A finger must work a toy's power switch through the bottom of its hull while water at 1 m depth stays out. Taking the inside seat round a 13 mm hole as datum, the hull's underside is 6.6 mm below and must stay the lowest surface; the switch's 3.3 mm square stem ends 1.5 mm below the seat and needs 2.5 mm of upward travel at about 3 N. A rigid ring, 15.4 mm inside and 18 mm outside, comes down to 1.5 mm above the seat to hold the piece, and the 8.5 mm square switch body begins 2.8 mm above it. The yearly need is 100,000.

The travel is large for so small a hole. A flat membrane would have to stretch, so I use a cone that folds inward instead. It narrows from 12.6 mm at the seat to a 6.4 mm crown 3.6 mm below, with a wall of only 0.6 mm to add little to the switch's 3 N. The crown still lies 3 mm inside the hull, where the ground can't press it.

A small plunger inside the crown meets the stem. It stops 0.2 mm short, so the boot never holds the switch part-pressed. The crown then moves 2.7 mm in all.

The flange is 18.6 mm across and 2 mm thick. The ring leaves it 1.5 mm, a squeeze of 25%, less whatever the ring gives way. Silicone of 40 Shore A folds easily and seals at that squeeze. It is pressed in a mould parted at the top of the flange.

CAD program (CadQuery, mm):

```python
"""Switch boot. A cone that folds in through the switch's stroke. z = 0 is its seat; the flange is drawn at its free thickness."""

import cadquery as cq

FLOOR = -44.5
BOOT_SEAT = FLOOR + 6.6  # at the top of a well, so that the boot's crown stays 3 inside the belly
BOARD_W = BOOT_SEAT + 11
SWITCH_OUT = 12.5
BOOT_HOLE = 13
BOOT_FLANGE_D = 18.6
BOOT_FLANGE_T = 2
BOOT_WALL = 0.6
BOOT_DEPTH = 3.6
BOOT_CROWN_D = 6.4
BOOT_GAP = 0.2

r, crown, across_wall = BOOT_HOLE / 2 - 0.2, BOOT_CROWN_D / 2, 4 / 3 * BOOT_WALL
plunger = BOARD_W - SWITCH_OUT - BOOT_GAP - BOOT_SEAT
boot = (
    cq.Workplane("XZ")
    .polyline([
        (0, -BOOT_DEPTH), (crown, -BOOT_DEPTH), (r, 0), (BOOT_FLANGE_D / 2, 0), (BOOT_FLANGE_D / 2, BOOT_FLANGE_T), (r - BOOT_WALL, BOOT_FLANGE_T), (r - across_wall, 0),
        (crown - 0.1, across_wall - BOOT_DEPTH), (2.2, across_wall - BOOT_DEPTH), (2, plunger), (0, plunger),
    ])
    .close()
    .revolve(360, (0, 0, 0), (0, 1, 0))
    .faces("<Z").edges().fillet(1)
)

result = boot
```
